At a robot's elbow, 100 a year, this part houses the ends of the arm's harness and offers power and air to the tool. Measure from the first of two M5 threads in the casting's flat side: x toward the wrist, y outward, z up. The second thread is at x 32. Below z -13 the casting stands back to y -76. A motor cover ends at x -56. Inside go a row of plugs, 84 by 32 and 30 high on two M4 screws 60 apart, and a circuit board of 64 by 56 on four press-in standoffs for 4.2 holes, 54 by 46 apart. Outside, a socket with a 20 thread and an air fitting with a 14 thread must be reachable by hand; their lead and hose go up to valves above. The arm moves fast, and coolant splashes.

I fold it in one piece from 2 mm mild steel, with no welds: a lip on the casting, a sloping face, a floor and two wedge-shaped sides. Then it is coated. The wall toward the casting is left open for the harness. So the box doesn't keep coolant out: it enters by this wall, 140 wide, and by slits of 2.5 between the floor and both sides. Plugs, board and socket must therefore be sealed themselves, and the slits serve as drains. Of the harness's designer I ask a plug row that is sealed to IP67 with its plugs in and where the harness enters it, within the same 84 by 32 by 30 and on the same two M4 screws, for which the floor is drilled.

The board and the socket's back are cast in resin together with the ends of their leads. The board is cast on the bench, its four screw holes kept free, with at most 5 of resin toward the face, where the standoffs leave 8. The socket goes in from outside, and the board wouldn't pass its hole. So the socket's leads, with 60 of slack, are first brought out through nut and hole, then soldered on and cast in, no wider than 18, so that the nut passes over the resin. Neither can be mended after that; a new one is soldered and cast in the same way.

It is 144 wide and starts at x -52, 4 clear of the motor cover. The face leans back 37° from upright, so socket and air fitting point outward and up, the way their lead and hose must go. It also makes the box deepest at the floor, 116, where the plug row stands.

Socket and air fitting share the rear half of the face in holes of 20.5 and 14.5. The board hangs behind the face beside them, toward the wrist, so their nuts stay free. Two 5.5 holes in the lip take the M5 screws, and the box comes off with everything in it.

The model, in CadQuery:

```python
"""Connector box. The first M5 thread in the casting lies at x 108, y 90, z 75."""

import math
import cadquery as cq

SHEET = 2
VALVE_BOARD_SIZE, BOARD_HOLE_INSET = (64, 56), 5
EE_BOX_X, EE_BOX_TOP, EE_BOX_FOOT, EE_BOX_BACK_Y = (56, 200), (92, 58), (178, -57), 62
EE_BOX_SCREWS = [(108, 75), (140, 75)]
EE_SOCKET, EE_AIR, VALVE_BOARD_AT = (84, -52), (82, -108), (150, -82)  # along x and down the box's face
HARNESS_PLUG_AT = (145, 84)
CLEARANCE = {3: 3.4, 4: 4.5, 5: 5.5, 6: 6.6, 8: 9, 10: 11, 12: 13.5, 16: 18}

EE_BOX_SLOPE = math.degrees(math.atan2(EE_BOX_FOOT[0] - EE_BOX_TOP[0], EE_BOX_TOP[1] - EE_BOX_FOOT[1]))


def on_face(part):
    """Moves a part from the origin to the top of the sloping face; y then looks out of the face."""
    return part.rotate((0, 0, 0), (1, 0, 0), EE_BOX_SLOPE).translate((0, *EE_BOX_TOP))


def bend(sheet, inner, outer):
    """Rounds a sheet's bend, given the middles of its two edges; each bend's inner radius is one thickness."""
    sheet = sheet.edges(cq.selectors.NearestToPointSelector(inner)).fillet(SHEET)
    return sheet.edges(cq.selectors.NearestToPointSelector(outer)).fillet(2 * SHEET)


def make_connector_box():
    """A sloping face with the tool socket and air outlet, a lip on the casing, a floor and two wedge-shaped sides. The slits beside the floor drain coolant."""
    (top_y, top_z), (foot_y, foot_z), (rear, front) = EE_BOX_TOP, EE_BOX_FOOT, EE_BOX_X
    length = math.hypot(foot_y - top_y, foot_z - top_z)
    slope = math.radians(EE_BOX_SLOPE)
    middle = (rear + front) / 2

    # floor, sloping face and lip
    top_inside = (top_y - SHEET, top_z - SHEET * math.tan(slope / 2))
    foot_inside = (foot_y - SHEET * math.tan(math.pi / 4 + slope / 2), foot_z + SHEET)
    box = (
        cq.Workplane("YZ", origin=(rear + 4.5, 0, 0))
        .polyline([
            (EE_BOX_BACK_Y, foot_z), EE_BOX_FOOT, EE_BOX_TOP, (top_y, top_z + 26),
            (top_y - SHEET, top_z + 26), top_inside, foot_inside, (EE_BOX_BACK_Y, foot_z + SHEET),
        ])
        .close()
        .extrude(front - rear - 9)
    )
    box = bend(box, (middle, *foot_inside), (middle, *EE_BOX_FOOT))
    box = bend(box, (middle, *EE_BOX_TOP), (middle, *top_inside))

    # wedge-shaped sides
    side = (
        cq.Workplane("XY", origin=(0, 0, 12 - length))
        .polyline([
            (rear + 10, 0), (rear, 0), (rear, -90),
            (rear + SHEET, -90), (rear + SHEET, -SHEET), (rear + 10, -SHEET),
        ])
        .close()
        .extrude(length - 20)
    )
    side = bend(side, (rear + SHEET, -SHEET, 2 - length / 2), (rear, 0, 2 - length / 2))
    for points in (
        [(-14, 10 - length), (-100, 10 - length + 86 * math.tan(slope)), (-100, 10 - length)],
        [(-20, -8), (-100, -8), (-100, -70)],
    ):
        side = side.cut(cq.Workplane("YZ", origin=(rear, 0, 0)).polyline(points).close().extrude(front - rear))
    box = box.union(on_face(side)).union(on_face(side.mirror("YZ", (middle, 0, 0))))

    # tool socket, air outlet and valve board
    board_width, board_height = (size - 2 * BOARD_HOLE_INSET for size in VALVE_BOARD_SIZE)
    for holes in (
        cq.Workplane("XZ").pushPoints([EE_SOCKET]).circle(20.5 / 2),
        cq.Workplane("XZ").pushPoints([EE_AIR]).circle(14.5 / 2),
        cq.Workplane("XZ").center(*VALVE_BOARD_AT).rarray(board_width, board_height, 2, 2).circle(4.2 / 2),
    ):
        box = box.cut(on_face(holes.extrude(SHEET)))

    # harness plug's screws in the floor
    box = box.cut(
        cq.Workplane("XY", origin=(*HARNESS_PLUG_AT, foot_z))
        .pushPoints([(30, 0), (-30, 0)])
        .circle(CLEARANCE[4] / 2)
        .extrude(SHEET)
    )

    # screws in the lip
    return box.cut(
        cq.Workplane("XZ", origin=(0, top_y, 0))
        .pushPoints(EE_BOX_SCREWS)
        .circle(CLEARANCE[5] / 2)
        .extrude(SHEET)
    )


result = make_connector_box()
```
